Two of these set the ends of swing in a rotary actuator, so 40,000 a year, and each is struck by a steel lever that then rests on it with 45 N. The block is clamped to a 2.4 mm web by an M3 × 8 bolt that comes from behind through a 1.2 mm disc and a curved 3.2 mm slot, 8.3 mm from the shaft's axis; the lever's arm is 4 mm wide, reaches 11.3 mm from the axis, passes 5.2 to 10.9 mm above the web, and must stop with its centreline 32 degrees from the bolt, on either side. The lever's hub turns within 8.6 mm radius from 5.0 mm above the web, a collar turns within 5.0 mm radius below that, and the housing's wall is at 11.6 mm.

The bolt is low and near the axis, while the arm passes high and far out, so the block is a foot with a finger. The foot is 4.6 mm high and spans 46 degrees between 5.6 and 11.5 mm radius. It stays under the lever's hub, clears the collar by 0.6 mm and gives the bolt 4.4 mm of thread.

The finger rises to 10.9 mm, the full height of the arm, between 9.2 and 11.5 mm radius. Both its flanks are offset by half the arm's width, so the arm lies flat on them and not on an edge. Being symmetrical, one block serves both ends.

Repeated steel-on-steel contact calls for hardened 42CrMo4. Investment casting gives the curved foot and angled flanks directly, and only the M3 hole is cut. A 3.4 mm relief in the finger lets the tap through. Zinc plating keeps off rust.

The part in build123d (millimetres):

```python
"""Stop block. Origin on the shaft's axis, in the face that is clamped to the web. The finger's flanks lie flat on the lever's arm, out to its tip."""

from math import cos, radians, sin, tan
from build123d import *

BODY_D = 34
M3 = 3
SWING = 240
STOP_R = 8.3
STOP_AT = 28
BLOCK_IN_R, BLOCK_OUT_R, BLOCK_SPAN, BLOCK_H = 5.6, 11.5, 46, 4.6
FINGER_R, FINGER_H, FINGER_RELIEF_D = 9.2, 10.9, 3.4
ARM_W = 4
FIRST_END = 180 - SWING / 2


def slope(angle):
    return tan(radians(angle))


def polar(r, angle):
    return r * cos(radians(angle)), r * sin(radians(angle))


def outline(points, plane=Plane.XY):
    """A closed sketch through (u, v) points; a third number rounds that corner."""
    area = sum(a[0] * b[1] - a[1] * b[0] for a, b in zip(points, points[1:] + points[:1]))
    with BuildSketch(plane) as sketch:
        Polygon(*[p[:2] for p in (points if area > 0 else points[::-1])], align=None)
        for u, v, radius in (p for p in points if len(p) == 3):
            fillet(sketch.vertices().sort_by_distance((u, v, 0))[0], radius)
    return sketch.sketch


def sector(inner, outer, span, z=0):
    """A piece of a ring, centred on X."""
    with BuildSketch(Plane.XY.offset(z)) as sketch:
        Circle(outer)
        Circle(inner, mode=Mode.SUBTRACT)
        Polygon((0, 0), polar(2 * outer, -span / 2), polar(2 * outer, span / 2), align=None, mode=Mode.INTERSECT)
    return sketch.sketch


R = BODY_D / 2
drilled = True

lean = FIRST_END - STOP_AT
apex = ARM_W / 2 / sin(radians(lean))
with BuildPart() as part:
    extrude(sector(FINGER_R, BLOCK_OUT_R, BLOCK_SPAN), FINGER_H)
    extrude(outline([(apex, 0), (R, (apex - R) * slope(lean)), (R, (R - apex) * slope(lean))]), FINGER_H, mode=Mode.INTERSECT)
    with Locations((STOP_R, 0)):
        Cylinder(FINGER_RELIEF_D / 2, 2 * FINGER_H, mode=Mode.SUBTRACT)
    extrude(sector(BLOCK_IN_R, BLOCK_OUT_R, BLOCK_SPAN), BLOCK_H)
    if drilled:
        with Locations((STOP_R, 0)):
            Cylinder(M3 / 2, 2 * FINGER_H, mode=Mode.SUBTRACT)

result = part.part
```
